We need the pressure case for an electric drive that works 100 m down in the sea and is proof-tested at 15 bar. The motor and gear are 89 mm in diameter and already built up when the case slides over them. A flange 100 mm across closes each end, 280 mm apart. Each flange has a spigot of 90.9 mm with two O-rings of 2.5 mm cord on an 87 mm root, 15 and 22.5 mm in. The spigot's first 9 mm is stepped up to 92.4 mm, with four M4 radial threads 6 mm in. The crew must be able to free a stuck flange. Two a year.

A plain round tube is the best shape against outside pressure. I turn it from thick 6061 tube to 100 mm outside and 91 mm inside. At 15 bar the 4.5 mm wall sees 1.5 x 50 / 4.5 = 17 MPa, and a long tube of this section would collapse only near 16 MPa of pressure.

The bore runs right through at the sealing size, from both ends, and leaves 1 mm all round the motor.

An O-ring in its groove measures 92 mm, so the first 9.5 mm of each mouth is opened to 92.5. The rings pass the screw holes untouched, and a short taper then squeezes them into the bore. Four countersunk M4 holes at each end lie outside the rings, where they cannot leak.

Two notches in each end, 16 mm wide and 3 mm deep between the screws, take a lever. The tube is anodised against the sea.

CAD program (CadQuery, mm):

```python
"""Drive can."""

import math
import cadquery as cq

OUTSIDE, SEAT = 100, 91
TUBE_WALL = 5
SCREW_LINE = 6
PRY_NOTCH, TUBE_SCREW_START = (16, 3), 45       # two notches in each end of a tube, between its screws, to lever the cap out
MOUTH_STEP, MOUTH_L = 1.5, 9.5                  # the mouth is wider, so that the rings pass the screw holes untouched
CAN_L = 280
CLEARANCE = {3: 3.4, 4: 4.5, 5: 5.5, 6: 6.6, 8: 9, 10: 11}


def polar(radius, angle):
    return radius * math.cos(math.radians(angle)), radius * math.sin(math.radians(angle))


def circle_of(d, count, start=0):
    return [polar(d / 2, start + 360 * k / count) for k in range(count)]


def mouth(z, way, size=0.5):
    """Half the section of a tube's end, from the sealing bore round the chamfered rim to the outside."""
    bore, wide, outside = SEAT / 2, (SEAT + MOUTH_STEP) / 2, OUTSIDE / 2
    return [
        (bore, z + way * (MOUTH_L + MOUTH_STEP)),
        (wide, z + way * MOUTH_L),
        (wide, z + way * size),
        (wide + size, z),
        (outside - size, z),
        (outside, z + way * size),
    ]


length = CAN_L
width, depth = PRY_NOTCH

tube = (
    cq.Workplane("XZ")
    .polyline(mouth(0, 1) + mouth(length, -1)[::-1])
    .close()
    .revolve(360, (0, 0), (0, 1))
)

notches = (
    cq.Workplane("YZ")
    .pushPoints([(0, 0), (0, length)])
    .slot2D(width, 2 * depth)
    .extrude(OUTSIDE, both=True)
)
tube = tube.cut(notches)

# countersunk screw holes, a row near each end
for x, y in circle_of(OUTSIDE, 4, TUBE_SCREW_START):
    side = cq.Workplane(cq.Plane(origin=(x, y, 0), xDir=(0, 0, 1), normal=(x, y, 0)))
    tube = (
        tube.copyWorkplane(side)
        .pushPoints([(SCREW_LINE, 0), (length - SCREW_LINE, 0)])
        .cskHole(CLEARANCE[4], 9, 90, depth=TUBE_WALL + 2)
    )

result = tube
```
